The rotor core of a servo motor carries ten rows of magnets and links their flux. It is stacked from thin sheets to 80 mm, and this note is for one sheet.

The core presses onto a shaft seat 16.03 across and passes 5.73 N m to it by grip alone. Each magnet is 6.6 wide with a flat back, which lies 11.3 from the axis on 0.05 of glue; the rows are 36° apart. The magnets must space themselves without a jig. Inertia counts, so spare iron should go.

The stator around it is stacked from sheets too, to the same length, with a bore of 29. We build 30,000 motors a year, and the core runs at about 100 °C.

The stator's sheet leaves a 29 mm disc over from its bore, and a 24 mm rotor sheet fits inside it. So I blank it in the same die, from the same 0.5 mm M400-50A. It takes no steel of its own, and 160 sheets make the 80 mm.

Ten flats lie 11.25 from the axis, each 6.7 wide for a 6.6 magnet. What is left of the 24 mm circle between them forms low ribs, which space the rows.

The bore is 16 +0.012/-0.04, so it grips the 16.03 seat along the whole stack. One sheet passes only 5.73 / 160 = 0.036 N m.

Ten holes of 1.6 lie under the magnets' middles. There the flux parts to both sides and little runs round the ring, so iron can be spared. They take 12 g out of the core.

CAD program (build123d, mm):

```python
"""Rotor lamination."""

from build123d import *

SHEET = 0.5
POLES = 10
CORE_BORE = 16
CORE_D = 24
CORE_FLAT = 11.25
MAGNET_W = 6.6
MAGNET_PLAY = 0.1
LIGHT_HOLE, LIGHT_R = 1.6, 9.65

with BuildPart() as lamination:
    with BuildSketch():
        Circle(CORE_D / 2)
        Circle(CORE_BORE / 2, mode=Mode.SUBTRACT)
        with PolarLocations(CORE_FLAT, POLES):
            Rectangle(2, MAGNET_W + MAGNET_PLAY, align=(Align.MIN, Align.CENTER), mode=Mode.SUBTRACT)  # the ribs between the flats space the magnets
        with PolarLocations(LIGHT_R, POLES):
            Circle(LIGHT_HOLE / 2, mode=Mode.SUBTRACT)
    extrude(amount=SHEET)

result = lamination.part
```
